People can reach the drive pulley under a roller conveyor, so it gets a guard. You're designing the guard's front.

Measure from the pulley's axis. The pulley is 60 mm across, and its belt runs straight up to a 60 mm roller centred 115.5 mm above. The 5 mm belt's two runs are 27.5 mm to either side of the axis. It alone drives the roller and slips at 40 N, so only the pulley needs the guard. A U-shaped sheet, already settled, wraps the sides and the bottom. Its outside is 44 mm from the axis, its lower corners have a 13.5 mm outside radius, and it ends 78 mm up. The front is welded to its edge.

Two posts with M3 threads hold the guard. One stands 37 mm to the right of the axis as seen from the front, with the guard upright, and one 37 mm below it. Their ends are 7 mm in front of the pulley, 17 mm in front of the belt's middle and 35 mm in front of the plate that closes the guard's back. The only load is a hand or a knee. 400 a year.

The front only has to keep fingers out, so a plate of 1.5 mm DC01 will do. Laser cutting and a single bend need no tool of their own, and this steel bends easily and welds well to the thin U-shaped sheet.

The outline follows that sheet: 88 mm wide, from 44 mm below the axis to 78 mm above it, with the two lower corners at 13.5 mm radius. The weld then runs along a flush edge. The top stops 7.5 mm under the roller, which turns freely. But the gap is that small only at the roller's lowest point. At the belt's two runs it is 25.5 mm, and over a plain edge a finger could reach down to the pulley. So the plate has a flange along its top, 84 mm wide to fit between the sheet's sides, and bent back to end 34 mm behind the posts' ends. That is 1 mm short of the plate at the guard's back. Two slots in the flange, 8 mm wide and 22 mm long from its rear edge, let the belt through and let the guard still come off forward. The pulley is 50 mm away from them, and ISO 13857 asks for 20 mm behind slots of this width. A notch at each end of the bend, 2 mm wide and 4 mm deep, keeps the sheet from tearing there.

Two 3.4 mm holes match the posts. The plate rests on the posts' ends, so two M3 screws from the front release the whole guard when a belt has to be changed. It is tumbled before welding, which takes the sharpness off its edges.

The part in CadQuery (millimetres):

```python
"""Belt guard face. The origin is on the pulley's axis and y points up. The front faces -z, so its right is at -x."""

import cadquery as cq

BELT_GUARD_T, BELT_GUARD_R, BELT_GUARD_HALF, BELT_GUARD_TOP, BELT_GUARD_POSTS = 1.5, 12, 44, 78, [(-37, 0), (0, 37)]
FLANGE_HALF, FLANGE_DEPTH, NOTCH_DEPTH = 42, 34, 4  # the flange fits between the U-shaped sheet's sides; its depth counts from the posts' ends
BELT_X, SLOT_W, SLOT_L = 27.5, 8, 22  # the belt's two runs, and the flange's slots for them
CLEAR = {3: 3.4, 4: 4.5, 5: 5.5, 6: 6.6, 8: 9, 10: 11, 12: 13.5, 16: 17.5}


def level(z, down=False):
    """The plane at that height, facing up or down; a point (x, y) on the lower one lies at (x, -y)."""
    return cq.Plane((0, 0, z), (1, 0, 0), (0, 0, -1 if down else 1))


under, rear = BELT_GUARD_TOP - BELT_GUARD_T, BELT_GUARD_T + FLANGE_DEPTH

part = (
    cq.Workplane("XY", origin=(0, -BELT_GUARD_HALF, 0))
    .box(2 * BELT_GUARD_HALF, BELT_GUARD_TOP + BELT_GUARD_HALF, BELT_GUARD_T, centered=(True, False, False))
    .edges("|Z and <Y")
    .fillet(BELT_GUARD_R + BELT_GUARD_T)
)

# notches at the ends of the bend
notch_x = (FLANGE_HALF + BELT_GUARD_HALF) / 2
notches = (
    cq.Workplane("XY")
    .pushPoints([(side * notch_x, BELT_GUARD_TOP - NOTCH_DEPTH / 2) for side in (-1, 1)])
    .rect(BELT_GUARD_HALF - FLANGE_HALF, NOTCH_DEPTH)
    .extrude(BELT_GUARD_T)
)
flange = cq.Workplane("XY", origin=(0, under, 0)).box(
    2 * FLANGE_HALF, BELT_GUARD_T, rear, centered=(True, False, False)
)
part = part.cut(notches).union(flange)

# the bend's outside, then its inside
part = part.edges("|X").edges(cq.selectors.NearestToPointSelector((0, BELT_GUARD_TOP, 0))).fillet(2 * BELT_GUARD_T)
part = part.edges("|X").edges(cq.selectors.NearestToPointSelector((0, under, BELT_GUARD_T))).fillet(BELT_GUARD_T)

slots = (
    cq.Workplane("XZ", origin=(0, BELT_GUARD_TOP, 0))
    .pushPoints([(x, rear - SLOT_L / 2) for x in (-BELT_X, BELT_X)])
    .rect(SLOT_W, SLOT_L)
    .extrude(BELT_GUARD_T)
)
posts = (
    cq.Workplane(level(0, down=True))
    .pushPoints(BELT_GUARD_POSTS)
    .circle(CLEAR[3] / 2)
    .extrude(-BELT_GUARD_T)
)

result = part.cut(slots).cut(posts)
```
